This rod links the spring piston inside a balancer to an eye on a robot's arm. It slides in and out whenever the arm leans. Lengths count from its rear end.

- Piston: a 60 mm socket, 14 mm deep. Four M12 × 50 screws on a 34 mm circle come through its 22 mm floor.
- Eye: its end face lies at 478 mm, with a central M24 × 2 thread that starts 4 mm deep and ends at 36 mm.
- Guide: two PTFE-lined bushes of 60 mm bore, each 40 mm long, and a wiper in front of them.
- Stroke: 248 mm. The bushes and the wiper run on the rod from 88 mm to 473 mm.
- Pull: 9.5 to 21.6 kN, never a push in service.
- The part outside meets coolant and dust.
- 1,500 rods a year.

A pull of 21.6 kN is small for a 60 mm bar. The narrow places are the threads: M24 × 2 has 384 mm² and sees 56 MPa, and the four M12 screws see about 64 MPa each. The surface matters more, because bushes and a wiper rub on it and coolant reaches it.

Bright bar of 42CrMo4 gives strong threads. Its ends are turned and threaded, then the full length is ground to 59.89 mm. It still needs a plating against rust: hard chrome, 0.025 mm thick after polishing, with the threads masked. That adds 0.05 mm to the diameter and brings it to the 59.94 mm drawn. Chrome on a rod already ground to 59.94 mm would leave only 0.01 mm of play. The 0.06 mm of play lets it slide in the bushes and enter the piston's socket.

The front steps down to an M24 stud, 32 mm long, so the shoulder bears on the eye and sets the length. The rear end has four M12 threads 31.5 mm deep, and the screws use 28 of that. Both ends of the ground part have 1 mm chamfers: the front one spares the bushes and the wiper during assembly, and the rear one leads into the piston's socket.

The part in FreeCAD (millimetres):

```python
"""Piston rod."""

import math

import FreeCAD as App
import Part
from FreeCAD import Vector

PITCH = {12: 1.75}


def polar(r, angle):
    return (r * math.cos(math.radians(angle)), r * math.sin(math.radians(angle)))


def ring(r, count):
    return [polar(r, 360 * k / count) for k in range(count)]


def chamfered(corners):
    """The plain points of a profile whose corners are (r, z) or (r, z, chamfer)."""
    points = []
    for k, (r, z, *size) in enumerate(corners):
        if not size:
            points.append((r, z))
            continue
        for n in (corners[k - 1], corners[(k + 1) % len(corners)]):
            f = size[0] / math.dist((r, z), n[:2])
            points.append((r + (n[0] - r) * f, z + (n[1] - z) * f))
    return points


def spun(at, profile):
    """The solid of a profile (radius, height) turned about a vertical axis."""
    points = [Vector(at[0] + r, at[1], z) for r, z in profile]
    face = Part.Face(Part.makePolygon(points + points[:1]))
    return face.revolve(Vector(at[0], at[1], 0), Vector(0, 0, 1), 360)


def tapped(at, d, floor):
    """A tapped hole from z = 0 up to floor, with its core drilled deeper."""
    r = d / 2
    core, end = r - PITCH[d] / 2, floor + 2 * PITCH[d]
    return spun(at, [(0, 0), (r, 0), (r, floor), (core, floor), (core, end), (0, end + 0.6 * core)])


SHOULDER = (320, 780)  # axis 2: out from axis 1, above the floor
PLAY = 0.06  # clearance of spigots, off the shaft
PIVOT = (-364, 645)  # the balancer's rear pivots
CRANK = 230  # axis 2 to the balancer's eye
EYE_IN = math.dist(SHOULDER, PIVOT) - CRANK
ROD_D = 60
ROD_REAR = -134
EYE_NECK = 123
ROD_LENGTH, ROD_THREAD = round(EYE_IN - EYE_NECK - ROD_REAR), 32
PISTON_REAR = -22
SCREW_M, SCREW_LENGTH = 12, 50
ROD = chamfered([
    (0, 0),
    ((ROD_D - PLAY) / 2, 0, 1),
    ((ROD_D - PLAY) / 2, ROD_LENGTH, 1),
    (12, ROD_LENGTH),
    (12, ROD_LENGTH + ROD_THREAD, 2),
    (0, ROD_LENGTH + ROD_THREAD),
])
tip = PISTON_REAR + SCREW_LENGTH + 2 * PITCH[SCREW_M]
ROD_CUTS = [tapped(p, SCREW_M, tip) for p in ring(17, 4)]

result = spun((0, 0), ROD).cut(ROD_CUTS)
Part.show(result)
```
